This is the inner half of a shock absorber for a model truck's suspension. At one end it turns on a fixed 4.7 mm stub, in a space 8.2 mm wide. A coil spring, 7.8 mm outside and at least 5.6 inside, bears on it 6 mm from that pivot and reaches to 42 mm, where the other half begins: a guide with a 4.9 mm bore, 11.3 mm long, and behind it a window 5.8 mm wide that ends at 63 mm. From this rest position the rod must be able to move 5 mm in and 4 mm out, and then be held against a pull of about 20 N. The spring pushes with up to 45 N. It should go together by hand, without loose fasteners; four are needed for the one truck.

To stay together without a fastener, the rod ends in a split tip that snaps through the guide into the window. A lip 5.5 mm wide catches behind the 4.9 mm bore. A slot 1.8 mm wide and 6.9 deep lets its legs close on the way in.

The strokes set the length. With the tip at 58 mm, 5 mm remain to the window's end, and the lip's holding face at 57.3 lies 4 mm behind the guide.

The shank is round, 4.7 mm, to slide in the guide and stay clear of the spring. Over the 42 mm between pivot and guide it would buckle at π² · 1700 · 24 / 42² = 228 N. The whole strut, with play in the guide, is weaker: an estimated 80 N, still to be tested. A 7.6 mm collar seats the spring at 6 mm, and the eye is 7.8 mm wide.

PA12 powder suits the snap; the rod is printed lying, so it bends along the layers.

CAD program (CadQuery, mm):

```python
"""Shock rod."""

import cadquery as cq

U = 8  # pitch of holes and studs
GAP = 0.1  # each element stays this far inside its grid space
THICK, WIDE = 7.8, 7.4  # a beam along and across its holes
HOLE, COUNTERBORE, COUNTERBORE_DEPTH = 4.9, 6, 0.8  # a counterbore of 6.2 leaves too thin a rim
PIVOT_PIN = 4.7
PIN_LIP = 5.5
LIP_ACROSS, LIP_LAND, LIP_LONG, LIP_LEAD = 4.8, 0.2, 0.7, 40  # a lip stands out only the way its legs bend: closed, it is round and passes the hole
STUB_SLOT, STUB_SLOT_DEPTH = 1.8, 7  # the solid legs of a printed-on pin bend with 2.1 % of strain
SHOCK_SEAT = 6
SHOCK_ROD = 58


def pin_hole():
    """The system's hole along Z, with a counterbore at each end."""
    seat = THICK / 2 - COUNTERBORE_DEPTH
    half = [(HOLE / 2, seat), (COUNTERBORE / 2, seat), (COUNTERBORE / 2, THICK / 2), (0, THICK / 2)]
    return (
        cq.Workplane("XZ")
        .polyline([(r, -z) for r, z in half[::-1]] + half)
        .close()
        .revolve(360, (0, 0, 0), (0, 1, 0))
    )


def lip():
    """The catch at the end of a split pin, from its holding face at z = 0 to its tip; the legs bend along X."""
    land = cq.Workplane("XY").slot2D(PIN_LIP, LIP_ACROSS).extrude(LIP_LAND)
    lead = (
        cq.Workplane("XY")
        .workplane(offset=LIP_LAND)
        .slot2D(PIN_LIP, LIP_ACROSS)
        .extrude(LIP_LONG - LIP_LAND, taper=LIP_LEAD)
    )
    return land.union(lead)


def on_end(x):
    """Place of a lip whose tip lies at x, on a pin that points along +X."""
    return cq.Location(cq.Plane(origin=(x - LIP_LONG, 0, 0), xDir=(0, 1, 0), normal=(1, 0, 0)))


def pin_stub(diameter):
    """A split pin that is one with its element, along +X from its grid face."""
    return (
        cq.Workplane("YZ")
        .workplane(offset=-0.5)
        .circle(diameter / 2)
        .extrude(U - GAP - LIP_LONG + 0.5)
        .union(cq.Workplane(obj=lip().val().moved(on_end(U - GAP))))
        .cut(cq.Workplane("XY").box(2 * STUB_SLOT_DEPTH, STUB_SLOT, U).translate((U, 0, 0)))
    )


def shock_eye():
    return cq.Workplane("XY").circle(WIDE / 2).extrude(THICK / 2, both=True)


rod = (
    shock_eye()
    .union(cq.Workplane("YZ").circle(PIVOT_PIN / 2).extrude(SHOCK_ROD - U + GAP))
    .union(pin_stub(PIVOT_PIN).translate((SHOCK_ROD - U + GAP, 0, 0)))
    .union(cq.Workplane("YZ").workplane(offset=SHOCK_SEAT - 3).circle(THICK / 2 - GAP).extrude(3))
    .cut(pin_hole())
)

result = rod
```
